Needed: the hollow corner of a robot arm's shoulder, where a vertical nest of geared shafts hands over to a horizontal one. All distances are from the point where the two axes meet.

1. Below, at 136 mm: a flange with a Ø124 pilot 3 mm high. Twelve M8 screws on a 154 mm circle and one Ø8 pin join the two; the screws go in from above.
2. To the side, at 150 mm: a reducer with a Ø220 flange, Ø184 pilot, twelve M8 x 65 screws on a 200 mm circle that reach 14 mm into this part, and one Ø8 pin.
3. Round the reducer: a ring, Ø248 outside and Ø240 inside, starts at 128 mm and seals on an O-ring.
4. The housing is lowered over gears up to Ø118. They must be reached later for greasing.
5. Loads: 1,250 N m about the vertical axis, 1,534 N m about the horizontal one.
6. Sprayed with water and detergent. Ten a year.

Two crossing hollow cylinders make the shape: a Ø248 drum for the reducer and a Ø220 neck for the flange. Cut from solid, the drum alone would start as a 101 kg billet. I have it sand-cast in the foundry's 304 round one core, with 6 mm walls, and mill only the openings. Strength doesn't set that wall: 1,534 N m bends the neck with 7 MPa.

The drum's back corner is cut off at 44°, and this opening does two jobs. It bares the gears for greasing, and all twelve foot screws can be driven straight down through it. A lip 11.5 mm deep round it keeps the cover's 22 M5 threads blind, so they can't leak.

The neck's foot turns inward to the Ø124 bore, which passes the Ø118 gears with 3 mm all round. At the reducer's end the metal is 22 mm thick, enough for blind M8 threads, and a Ø239.8 spigot carries the ring and its O-ring.

The model, in build123d:

```python
"""Shoulder housing, modelled upside down: the axes meet in the origin, Z points down the neck to the flange, and X along the drum to the reducer."""

import math
from collections import namedtuple
from functools import cache
from build123d import *

SHOULDER_HEIGHT = 458
SHOULDER_OFFSET, ELBOW_OFFSET, WRIST_OFFSET = 335, 265, 138
INPUT_HEIGHT = 106  # the six input shafts meet the column's axis here
SEAT_FIT = 0.01
DOWEL_FIT = 0.02
SLIP, REAM_RUN = 0.03, 0.6  # a keyed gear on its journal, and a dowel in the piece that comes off; how far the drill goes past a reamer
DOWELS = {4: 10, 5: 12, 6: 14, 8: 16}  # their lengths; half is in each piece
LEAD, EDGE = 0.5, 1  # chamfers: lead-in, and the seams that show
PITCH = {3: 0.5, 4: 0.7, 5: 0.8, 6: 1, 8: 1.25, 12: 1.75, 16: 1.5, 18: 1, 20: 1, 28: 1, 38: 1, 48: 1}
CLEAR = {3: 3.4, 4: 4.5, 5: 5.5, 6: 6.6, 8: 9}
Level = namedtuple("Level", "teeth journal key nut hub bearing bore outside width")  # key: its length; nut: its thickness; hub: from the apex to the bearing, or to the crown's flange
LEVELS = {
    1: Level(54, 60, 14, None, 77, None, None, None, None),
    2: Level(46, 50, 14, 5, 109, 6811, 55, 72, 9),
    3: Level(38, 40, 14, 5, 82, 6809, 45, 58, 7),
    4: Level(30, 30, 8, 5, 58, 6807, 35, 47, 7),
    5: Level(22, 20, 8, 4, 40, 6805, 25, 37, 7),
    6: Level(14, 12, 8, None, 26, 6901, 12, 24, 6),
}
Reducer = namedtuple("Reducer", "size ratio flange pilot fixed circle screw count long dowel output moving out_circle out_screw out_count out_long grams")
REDUCERS = {
    1: Reducer(50, 160, 220, 184, 46, 200, 8, 12, 65, 60, 175, 32, 154, 8, 12, 30, 11800),
    2: Reducer(50, 160, 220, 184, 46, 200, 8, 12, 65, 60, 175, 32, 154, 8, 12, 20, 11800),
    3: Reducer(40, 160, 175, 144, 40, 158, 6, 12, 55, 50, 140, 28, 122, 6, 16, 20, 6200),
    4: Reducer(25, 100, 115, 90, 28, 102, 4, 12, 40, 35, 92, 18, 84, 4, 12, 16, 1600),
    5: Reducer(25, 100, 115, 90, 28, 102, 4, 12, 40, 35, 92, 18, 84, 4, 12, 12, 1600),
    6: Reducer(17, 100, 84, 62, 19, 74, 3, 8, 30, 26, 64, 13, 54, 4, 8, 12, 790),
}
PILOT = 3
Stack = namedtuple("Stack", "name start r1 seam r2 gap r3 face disc seat web")
STACKS = {
    1: Stack("Base", 102, 131, 164, 135, 200, 139, 216, 8, 132, 5),
    2: Stack("Shoulder", 128, 124, 182, 129, 218, 136, 236, 10, 150, 5),
    3: Stack("Elbow", 77, 95, 130, 103, 167, 103, 186, 11, 109, 5),
    4: Stack("Forearm", 94, 69, 136, 75, 146, 52, 157, 0, 110, 4),
    5: Stack("Wrist", 44, 70, 68, 74, 81, 80, 104, 8, 52, 4),
    6: Stack("Tool", 131, 53, 143, 53, 159, 55, 173, 8, 135, 4),
}
RING_WALL = 4
SPIGOT = 6
SPIGOT_PLAY = 0.2
CORD_ROOM = 1.5
CORD_LEAD = 1.5
Corner = namedtuple("Corner", "name radius reach flat angle lid neck stem throat screw long lip inset arc chord")
CORNERS = {
    1: Corner("Shoulder housing", STACKS[2].r1, STACKS[2].start, 116, 44, 17, 110, SHOULDER_HEIGHT - INPUT_HEIGHT - STACKS[1].face, 104, 5, 10, 11.5, 9.5, 19, 3),
    2: Corner("Upper arm corner", 60, 70, 61, 45, 13, 56, SHOULDER_OFFSET - STACKS[2].face, 50.5, 4, 8, 9, 7.5, 11, 1),
    3: Corner("Elbow housing", STACKS[3].r1, STACKS[3].start, 66, 40, 10, 60, 106, 50.5, 4, 8, 9, 7.5, 13, 2),
    4: Corner("Forearm corner", STACKS[4].r1, STACKS[4].start, 68, 45, 10, 65, ELBOW_OFFSET - STACKS[3].face, 59, 4, 8, 9, 7.5, 11, 1),
    5: Corner("Wrist housing", STACKS[5].r1, STACKS[5].start, 55, 33, 16, 37, 78, 29.4, 4, 8, 9, 7.5, 10, 1),
    6: Corner("Tool corner", 30, 30, 30, 45, 10, 26, WRIST_OFFSET - STACKS[5].face, 20.3, 3, 8, 0, 4.5, 6, 0),
}
CAST_WALL, HAUNCH, RIM, BLEND, TOOL_CORNER_ROOM = 6, 7, 5, 2.5, 20.5
COVER = 3
GASKET_SQUEEZED = 0.8
Foot = namedtuple("Foot", "radius thick bore circle screw count long")  # how each neck is screwed on; it is dowelled on the same circle
FEET = {
    1: Foot(CORNERS[1].neck, 10, 124, REDUCERS[1].out_circle, 8, 12, 30),
    2: Foot(104, 11, 102, 190, 8, 8, 20),
    3: Foot(CORNERS[3].neck, 10, 102, 111, 5, 12, 20),
    4: Foot(CORNERS[4].neck, 8, 80, 94, 8, 8, 16),
    5: Foot(CORNERS[5].neck, 14, 60, 67, 4, 12, 20),
    6: Foot(58, 9, 42, 104, 5, 6, 16),
}
TOOL_FOOT_SEAT, FOOT_STEP, FOOT_GUSSET = 47, 3, 7  # the tool corner's foot is faced for its screws from that radius out
TOOL_NECK, TOOL_NECK_FROM, TOOL_NECK_END, TOOL_CONE, TOOL_CONE_END = 18, 40, 80, 32, 95
ROLL_HOUSING_FROM = 103
ROLL_FLOOR = 6
ROLL_CIRCLE = 46
ROLL_DOWEL = 4
ROLL_PILOT, STUB_FLOAT = 30, 1  # the tool stub's bearing passes through the pilot, and floats in the corner


def broken(corners):
    """An outline whose corners (a, b, size) are chamfered by that size."""
    points = []
    for before, corner, after in zip([corners[-1], *corners], corners, [*corners[1:], corners[0]]):
        if len(corner) == 2:
            points.append(corner)
            continue
        for other in (before, after):
            share = corner[2] / math.dist(corner[:2], other[:2])
            points.append(tuple(c + (o - c) * share for c, o in zip(corner[:2], other)))
    return points


def sketch_of(corners, plane=Plane.XZ):
    with BuildSketch(plane) as outline:
        Polygon(*broken(corners), align=None)
    return outline.sketch


def ring(inner, outer, low, high, edge=0):
    """The half section of a plain ring."""
    corners = [(inner, low), (outer, low), (outer, high), (inner, high)]
    return [(*c, edge) if edge and c[0] else c for c in corners]


def circle_of(diameter, count, start=0, step=None):
    angles = [math.radians(start + k * (step or 360 / count)) for k in range(count)]
    return [(diameter / 2 * math.cos(a), diameter / 2 * math.sin(a)) for a in angles]


def top(z):
    return Plane.XY.offset(z)


Holes = namedtuple("Holes", "face at kind d depth head sunk", defaults=(0, 0))


def tapped(face, at, d, engaged):
    return Holes(face, at, "tap", d, math.ceil(2 * (engaged + 1.6 * PITCH[d])) / 2)


def dowel_holes(face, at, d, pressed, through=0):
    """A dowel is pressed into one piece and slips into the other."""
    size = d - DOWEL_FIT if pressed else d + SLIP
    return Holes(face, at, "ream", size, through) if through else Holes(face, at, "ream blind", size, DOWELS[d] / 2 + (0 if pressed else LEAD))


def reamer_drill(d):
    return round(d - 0.22, 1)


def drilled_depth(holes):
    return holes.depth + 2.5 * PITCH[holes.d] if holes.kind == "tap" else holes.depth


def hole_section(holes):
    r, deep = holes.d / 2, -holes.depth
    if holes.kind == "tap":
        core, bottom = r - PITCH[holes.d] / 2, -drilled_depth(holes)
        return [(0, 0), (r, 0), (r, deep), (core, deep), (core, bottom), (0, bottom - core * math.tan(math.radians(20)))]
    if holes.kind == "ream blind":
        core = reamer_drill(holes.d) / 2
        return [(0, 0), (r, 0), (r, deep), (core, deep), (core, deep - REAM_RUN), (0, deep - REAM_RUN)]
    if holes.sunk:
        return [(0, 0), (holes.head / 2, 0), (holes.head / 2, -holes.sunk), (r, -holes.sunk), (r, deep), (0, deep)]
    if holes.head:
        return [(0, 0), (holes.head / 2, 0), (r, r - holes.head / 2), (r, deep), (0, deep)]
    return ring(0, r, deep, 0)


def drill(patterns):
    """Cuts the patterns into the part that is being built."""
    for holes in patterns:
        tool = revolve(sketch_of(hole_section(holes)), Axis.Z, mode=Mode.PRIVATE)
        add([holes.face.location * Pos(x, y) * tool for x, y in holes.at], mode=Mode.SUBTRACT)


def bearing_seat(outside):
    return (outside + SEAT_FIT) / 2


def spigot_radius(axis):
    return STACKS[axis].r1 - RING_WALL - SPIGOT_PLAY / 2


def spigot_root(axis, shoulder, way):
    """From the shoulder on: a step under the lead-in, which shuts the O-ring's groove."""
    spigot, wall = spigot_radius(axis), shoulder + way * CORD_LEAD
    step = spigot + CORD_ROOM - SPIGOT_PLAY
    return [(step, shoulder), (step, wall), (spigot, wall)]


def reducer_screws(axis):
    unit = REDUCERS[axis]
    return circle_of(unit.circle, unit.count, 180 / unit.count)


def reducer_dowels(axis):
    """On each side of a reducer the pilot centres it and one diamond pin clocks it."""
    return circle_of(REDUCERS[axis].circle, 1)


def output_dowels(axis):
    return circle_of(REDUCERS[axis].out_circle, 1, 90 if axis == 6 else 0)


def seat_holes(axis, face):
    """The screws and the pin pass through the reducer ring's web and the reducer's flange into these."""
    stack, unit = STACKS[axis], REDUCERS[axis]
    engaged = unit.long - unit.fixed - stack.web
    screws = Holes(face, reducer_screws(axis), "tap through", unit.screw, engaged) if axis == 5 else tapped(face, reducer_screws(axis), unit.screw, engaged)
    return [screws, Holes(face, reducer_dowels(axis), "ream blind", unit.screw - DOWEL_FIT, math.ceil(1.25 * unit.screw))]


def seat_outline(axis):
    """A housing's end, from its rim in to the reducer's pilot bore: the spacer ring's spigot, and the seat."""
    stack, unit = STACKS[axis], REDUCERS[axis]
    spigot, seat = spigot_radius(axis), unit.flange / 2
    return [*spigot_root(axis, stack.start, 1), (spigot, stack.start + SPIGOT, LEAD), (seat, stack.start + SPIGOT), (seat, stack.seat), (unit.pilot / 2, stack.seat, LEAD)]


def foot_dowels(number):
    return output_dowels(1) if number == 1 else circle_of(FEET[number].circle, 2)


def foot_screws(axis):
    """Seen from the neck's end. The forearm corner has none where its drum or its closed end would be in the driver's way."""
    foot = FEET[axis]
    if axis == 4:
        return [(x, side * y) for side in (1, -1) for x, y in circle_of(foot.circle, foot.count // 2, 72, 30)]
    return circle_of(foot.circle, foot.count, 180 / foot.count)


def roll_dowels():
    return circle_of(ROLL_CIRCLE, 2, 90)


DRUM = Plane((0, 0, 0), (0, 0, 1), (1, 0, 0))  # looks along the drum, with its own X toward the neck
DRUM_SECTION = Plane((0, 0, 0), (0, 0, 1), (0, 1, 0))  # radius, and distance along the drum
DRUM_AXES = {1: 2, 3: 3, 4: 4, 5: 5}  # the joint whose reducer sits on each drum


def slant(number, above=0):
    """The slanted face, or a plane so far outside it: its origin lies over the drum's axis, its X runs toward the neck."""
    corner = CORNERS[number]
    sin, cos = math.sin(math.radians(corner.angle)), math.cos(math.radians(corner.angle))
    return Plane((-corner.lid / cos, 0, 0), (-sin, 0, cos), (-cos, 0, -sin)).offset(above)


def cover_sizes(number, inset):
    """The two half axes of the drum's slanted cut, and where it meets the closed end."""
    corner = CORNERS[number]
    sin, cos = math.sin(math.radians(corner.angle)), math.cos(math.radians(corner.angle))
    return corner.radius / cos - inset, corner.radius - inset, (corner.flat - corner.lid / cos) / sin - inset


def cover_sketch(number, inset=0, plane=Plane.XY):
    long, wide, chord = cover_sizes(number, inset)
    with BuildSketch(plane) as outline:
        Ellipse(long, wide)
        with Locations((chord, 0)):
            Rectangle(long, 2 * wide, align=(Align.MIN, Align.CENTER), mode=Mode.SUBTRACT)
    return outline.sketch


@cache
def cover_screws(number):
    corner = CORNERS[number]
    long, wide, chord = cover_sizes(number, corner.inset)
    end = math.degrees(math.acos(chord / long))
    arc = Edge.make_ellipse(long, wide, start_angle=end, end_angle=360 - end)
    points = [arc.position_at(k / (corner.arc - 1)) for k in range(corner.arc)]
    return [(p.X, p.Y) for p in points] + [(chord, points[0].Y * (1 - 2 * (k + 1) / (corner.chord + 1))) for k in range(corner.chord)]


def drum_outlines(number):
    """Half sections of the drum and of the room in it."""
    c = CORNERS[number]
    inside, back = c.radius - CAST_WALL, CAST_WALL - c.flat
    if number == 2:
        throat = FEET[3].bore / 2
        end = [(c.radius, c.reach, LEAD), (0, c.reach)]
        room = [(inside, back), (inside, c.reach - 22), (c.throat, c.reach - 18), (c.throat, c.reach - PILOT - 2), (throat, c.reach - PILOT - 2), (throat, c.reach + 1), (0, c.reach + 1)]
    elif number == 6:
        level = LEVELS[6]
        seat, back = bearing_seat(level.outside), CAST_WALL - c.flat + 0.5
        end = [(c.radius, c.reach), (TOOL_NECK, TOOL_NECK_FROM), (TOOL_NECK, TOOL_NECK_END), (TOOL_CONE, TOOL_CONE_END), (TOOL_CONE, ROLL_HOUSING_FROM), (0, ROLL_HOUSING_FROM)]
        shoulder, recess = level.hub - STUB_FLOAT, ROLL_HOUSING_FROM - PILOT - LEAD
        room = [(TOOL_CORNER_ROOM, back), (TOOL_CORNER_ROOM, level.hub - 3), (seat - 1, level.hub - 3), (seat - 1, shoulder), (seat, shoulder), (seat, recess, LEAD), (ROLL_PILOT / 2, recess),
                (ROLL_PILOT / 2, ROLL_HOUSING_FROM + 1), (0, ROLL_HOUSING_FROM + 1)]
    else:
        axis = DRUM_AXES[number]
        *seat, (pilot, face, _) = seat_outline(axis)
        end = [(c.radius, c.reach, EDGE), *seat, (0, face)]
        room = [(inside, back), (inside, c.reach - HAUNCH), (inside - HAUNCH, c.reach), (pilot, c.reach), (pilot, face - LEAD), (pilot + LEAD + 1, face + 1), (0, face + 1)]
    return [(0, -c.flat), (c.radius, -c.flat), *end], [(0, back), *room]


def neck_outlines(number):
    """Half sections of the neck and of its bore. Its foot turns outward, inward, or is only the neck's end."""
    c, foot = CORNERS[number], FEET[number]
    back, bore = c.stem - foot.thick, foot.bore / 2
    if foot.radius > c.neck:
        seat = [(c.neck, back - FOOT_GUSSET), (TOOL_FOOT_SEAT, back - FOOT_STEP), (TOOL_FOOT_SEAT, back)] if number == 6 else [(c.neck, back)]
        outside = [*seat, (foot.radius, back), (foot.radius, c.stem)]
    else:
        outside = [(c.neck, c.stem)]
    step = back if bore < c.throat else c.stem - PILOT - 2
    room = [(c.throat, step), (bore, step), (bore, c.stem - LEAD), (bore + LEAD + 1, c.stem + 1), (0, c.stem + 1)]
    return [(0, 0), (c.neck, 0), *outside, (0, c.stem)], [(0, 0), (c.throat, 0), *room]


def foot_holes(number):
    c, foot, face = CORNERS[number], FEET[number], top(CORNERS[number].stem)
    inward = foot.bore / 2 < c.throat
    if foot.radius > c.neck or inward:
        return [Holes(face, foot_screws(number), "drill", CLEAR[foot.screw], foot.thick), dowel_holes(face, foot_dowels(number), foot.screw, False, foot.thick if inward else 0)]
    return tube_end_holes(number, face)


def tube_end_holes(number, face):
    """Where a link tube's flange is screwed on."""
    foot = FEET[number]
    return [tapped(face, foot_screws(number), foot.screw, foot.long - foot.thick), dowel_holes(face, foot_dowels(number), foot.screw, True)]


def drum_holes(number):
    if number == 2:
        return tube_end_holes(3, DRUM.offset(CORNERS[2].reach))
    if number == 6:
        face = DRUM.offset(ROLL_HOUSING_FROM)
        return [tapped(face, circle_of(ROLL_CIRCLE, 6), 5, ROLL_FLOOR), dowel_holes(face, roll_dowels(), ROLL_DOWEL, True)]
    return seat_holes(DRUM_AXES[number], DRUM.offset(STACKS[DRUM_AXES[number]].seat))


def rim_holes(number):
    return tapped(slant(number), cover_screws(number), CORNERS[number].screw, CORNERS[number].long - COVER - GASKET_SQUEEZED)


def foot_outline(neck):
    """The part of a neck's half section that lies beyond its plain length."""
    return [(0, neck[2][1]), *neck[2:]]


def corner_shell(number, drum, neck, stock=0):
    with BuildPart() as shell:
        revolve(sketch_of(drum, DRUM_SECTION), Axis.X)
        revolve(sketch_of(neck), Axis.Z)
        split(bisect_by=slant(number, stock), keep=Keep.BOTTOM)
        if number == 6:  # its foot reaches past the slant, to seat all six screws and both dowels; its gusset is the blend
            revolve(sketch_of(foot_outline(neck)), Axis.Z)
        else:
            fillet(shell.edges().filter_by(GeomType.BSPLINE), BLEND)
    return shell.part


def corner_room(number, drum, neck, beyond=1):
    """The gears' room. It leaves a lip under the cover, which only the small tool corner does without."""
    lip = CORNERS[number].lip
    with BuildPart() as room:
        revolve(sketch_of(drum, DRUM_SECTION), Axis.X)
        revolve(sketch_of(neck), Axis.Z)
        if lip:
            split(bisect_by=slant(number, -lip), keep=Keep.BOTTOM)
            extrude(cover_sketch(number, CORNERS[number].inset + RIM, slant(number, -lip)), lip + beyond)
    return room.part


number = 1

(drum, drum_room), (neck, neck_room) = drum_outlines(number), neck_outlines(number)
with BuildPart() as housing:
    add(corner_shell(number, drum, neck))
    add(corner_room(number, drum_room, neck_room), mode=Mode.SUBTRACT)
    drill([*drum_holes(number), *foot_holes(number), rim_holes(number)])

result = housing.part
```
